- Clamps the inner ring of a pivot bearing on a rotating shaft, at each end of the shaft.
- Bearing: 25 x 42 x 9 mm. Its inner ring is 31 mm across.
- Datum: the bearing's outer side. The shaft's 25 mm part ends 1 mm inside it; from there outward the shaft is 17 mm.
- At one end a washer 22 mm across presses on the spacer, 6 mm from the bearing. At the other, a sprocket hub does the same.
- Clamping force from an M6 end screw: up to 8 kN.
- The spacer turns with the shaft, inside a fixed hole of 38 mm.
- Make 80 a year, for damp and dirty use.

The force comes in on a 22 mm washer, but the bearing ring only starts at 25 mm. The spacer therefore has to be a stout collar that carries the load outward. A thin tube on the 17 mm shaft would slip inside the ring and clamp nothing.

I turn it from mild steel tube and zinc plate it. The bore is 17.25 mm, to centre on the thin end of the shaft. The outside is 30 mm, so it bears on the inner ring alone and clears the fixed hole by 4 mm all round.

At 6 mm long it fills the distance to the washer. Between washer and ring the load shears a cylinder about 23.5 mm across: 8,000 / (π x 23.5 x 6) = 18 MPa. Because the shaft's shoulder stops 1 mm short, the spacer always meets the bearing first.

The model, in CadQuery:

```python
"""End spacer."""

import cadquery as cq

SPACER_BORE = 17.25
PIVOT_BEARING_W = 9
PIVOT_SPACER_D = 30
HANGER_T = 15
END_SPACER = HANGER_T - PIVOT_BEARING_W

result = (
    cq.Workplane("XY")
    .circle(PIVOT_SPACER_D / 2)
    .circle(SPACER_BORE / 2)
    .extrude(END_SPACER)
    .edges("%CIRCLE")
    .chamfer(0.3)
)
```
